Each wrist joint of a collaborative robot arm needs a cover over its electronics, 15,000 a year. People work beside it, so it must be smooth outside. Heights in mm along the joint axis, from where the side port's axis crosses it; angles from that port.
- Housing rim: 76 outside, 70.4 bore, cut by a sloping plane from height 9 on the far side to 39 at the port.
- A foam seal lies on the rim; the cover must stop 2.2 above the rim, measured along the axis.
- Three hexagon posts, 5 across the flats, with M3 threads at radius 27: tops at 51.6 (55° and 305°) and 46.6 (180°).
- A circuit board, 62 across, has its top at 41.6; plugs and wires need 15 above its middle.
- A 6 diameter knob at radius 24, 120°, reaches 48.5.
- It must sit centred on the housing, keep out splashes, and come off with a hex key.

At this volume a mould pays, and PC-ABS stands up to knocks. The cover is a dome with a 2.2 mm wall, nearly 3 mm round the shoulder, curving into a crown about 60.5 mm high, which leaves nearly 17 mm over the board's middle.

Three wells sink the screw heads into the dome. Their 2.2 mm floors rest on the posts, so tightening stops there and the foam keeps its 2.2 mm gap, as long as the screws get no more than 0.2 Nm. That presses about 330 N onto the 12.6 mm² of each post's end, or 26 MPa; the 1 Nm that an M3 screw usually takes would press five times as hard and crush the plastic. A nylon sealing washer under each head keeps splashes out of its hole. The wells widen upward, which lets them leave the mould.

The foam can't centre anything. Eight ribs therefore run down the inside and reach 3 mm below the rim into the housing's bore, with 0.15 mm of play and a lead-in at the tips. They taper by 0.6° a side for the mould. From 1.4 mm at the foot the longest would grow to 2.2 mm, and leave sink marks on the outside. They therefore start at 0.7 mm and grow to 1.5 mm at most, about 60% of the wall beside them. A bead round the edge, 77.6 mm across, overhangs the housing by 0.8 mm. Hands can touch its lower edge and the mouths of the wells, and left sharp, these would fail the need for a smooth outside. The bead is therefore rolled to a radius of at least 0.5 mm, and the mouths are rounded by 0.5 mm.

CAD program (FreeCAD, mm):

```python
"""Small cap."""

import math

import FreeCAD as App
import Part
from FreeCAD import Vector

CLEAR_D = {3: 3.4}


class SMALL:
    r = 38
    rim = (9, 39)
    crown = (59, 62)
    bore = 35.2
    deck = -1
    posts = 27
    cap_posts = (10, 5, 10)


POST_ANGLES = (55, 180, 305)
REAR_PLATE = 5


class REAR:
    board = 36


BOARD = 1.6


class CAP:
    wall = 2.2
    bead = 2.3
    overhang = 0.8
    squeezed = 2.2
    well = 3.2
    boss = 5
    # radii of the bead, which the rim's slant tightens to 0.5 on the far side, and of the wells' mouths
    roll = 0.9
    mouth = 0.5


class CAP_RIBS:
    """Locate a cap in its housing's bore."""
    angles = (40, 70, 95, 143, 217, 265, 290, 320)
    thick = 0.7
    wide = 3.4
    play = 0.15
    deep = 3


DOME = [(1, 0), (0.99, 0.2), (0.975, 0.4), (0.95, 0.59), (0.905, 0.76), (0.83, 0.885), (0.72, 0.955), (0.59, 0.983), (0.45, 1)]


def polar(r, angle):
    return r * math.cos(math.radians(angle)), r * math.sin(math.radians(angle))


def rear(s, height=0.0):
    return s.deck + REAR_PLATE + height


def lean(depth, angle):
    return depth * math.tan(math.radians(angle))


def polygon(points):
    return Part.makePolygon(points + points[:1])


def section(profile):
    """A half section of (r, z), to be revolved about z."""
    return Part.Face(polygon([Vector(r, 0, z) for r, z in profile]))


def slanted(s, heights, x, lift=0.0):
    """The height at x of the plane that stands at the two heights over a housing's far side and its port side."""
    low, high = heights
    return (low + high) / 2 + lift + (high - low) * x / (2 * s.r)


def oval(s, heights, r, lift=0.0):
    """Where a round of radius r about z meets a slanted plane; it starts at the port side, clear of the wells."""
    middle = slanted(s, heights, 0, lift)
    ellipse = Part.Ellipse(Vector(r, 0, slanted(s, heights, r, lift)), Vector(0, r, middle), Vector(0, 0, middle))
    return Part.Wire([ellipse.toShape()])


def dome(s, r, foot, drop):
    """A loft through ovals from the rim, lifted by foot, to the crown, lowered by drop."""
    ovals = []
    for width, share in DOME:
        heights = [(a + foot) * (1 - share) + (b - drop) * share for a, b in zip(s.rim, s.crown)]
        ovals.append(oval(s, heights, r * width))
    return Part.makeLoft(ovals, True, False, False, 8)


def above_rim(s):
    """The space over the cap's edge."""
    x = 60
    corners = [
        Vector(-x, -x, slanted(s, s.rim, -x, CAP.squeezed)),
        Vector(x, -x, slanted(s, s.rim, x, CAP.squeezed)),
        Vector(x, -x, 100),
        Vector(-x, -x, 100),
    ]
    return Part.Face(polygon(corners)).extrude(Vector(0, 2 * x, 0))


def cap_seats(s):
    """Where the three cap screws' heads bear."""
    return [Vector(*polar(s.posts, a), rear(s, REAR.board + BOARD + post + CAP.wall)) for a, post in zip(POST_ANGLES, s.cap_posts)]


def cap_skin(s):
    """The dome with its wells, and the bead rolled round its edge."""
    bead = s.r + CAP.overhang
    rolled = [(CAP.roll - y, bead - CAP.roll + x) for x, y in (polar(CAP.roll, a) for a in range(90, -46, -15))]
    skin = dome(s, s.r - 0.2, CAP.squeezed + 1, 0)
    skin = skin.cut([Part.makeCone(CAP.well, CAP.well + 1, 15, seat) for seat in cap_seats(s)])
    mouths = [edge for well in skin.Faces if isinstance(well.Surface, Part.Cone)
              for edge in well.Edges if isinstance(edge.Curve, Part.BSplineCurve)]
    skin = skin.makeFillet(CAP.mouth, mouths)
    ovals = [oval(s, s.rim, r, CAP.squeezed + lift) for lift, r in [*rolled, (CAP.bead + 1, bead - 2.2)]]
    return skin.fuse(Part.makeLoft(ovals, True, True))


def rib_foot(s, angle):
    """The radius and height of a locating rib's free end, inside the housing's bore."""
    rim = slanted(s, s.rim, polar(s.bore, angle)[0])
    return s.bore - CAP_RIBS.play, rim - CAP_RIBS.deep


def cap_rib(s, angle):
    """From its foot up through the dome, and out through the wall."""
    r, foot = rib_foot(s, angle)
    height = 70
    x, y = CAP_RIBS.wide, CAP_RIBS.thick / 2
    top_x, top_y = x + lean(height, 0.6), y + lean(height, 0.6)
    rib = Part.makeWedge(-x, 0, -y, -top_y, -top_x, x, height, y, top_y, top_x)
    rib.rotate(Vector(0, 0, 0), Vector(1, 0, 0), 90)
    rib.translate(Vector(r, 0, foot))
    rib.rotate(Vector(0, 0, 0), Vector(0, 0, 1), angle)
    return rib


def cap_tongues(s):
    """The ribs' ends under the rim, with their lead-ins."""
    tongues = []
    for angle in CAP_RIBS.angles:
        r, z = rib_foot(s, angle)
        profile = section([(0, z - 1), (r - 1, z - 1), (r, z + 0.8), (r + lean(10, 0.6), z + 10.8), (0, z + 10.8)])
        lead_in = profile.revolve(Vector(0, 0, 0), Vector(0, 0, 1), 360)
        tongues.append(cap_rib(s, angle).common(lead_in).cut(above_rim(s)))
    return tongues


def cap_room(s):
    room = dome(s, s.r - 0.2 - CAP.wall, CAP.squeezed - 0.5, CAP.wall).common(above_rim(s))
    bosses = [Part.makeCone(CAP.boss, CAP.boss + 1, 15, seat - Vector(0, 0, CAP.wall)) for seat in cap_seats(s)]
    ribs = [cap_rib(s, angle) for angle in CAP_RIBS.angles]
    return room.cut(bosses + ribs)


s = SMALL

part = cap_skin(s).cut(cap_room(s))
part = part.fuse(cap_tongues(s))
part = part.cut([Part.makeCylinder(CLEAR_D[3] / 2, CAP.wall + 0.2, seat - Vector(0, 0, CAP.wall + 0.1)) for seat in cap_seats(s)])

result = part.removeSplitter()
Part.show(result)
```
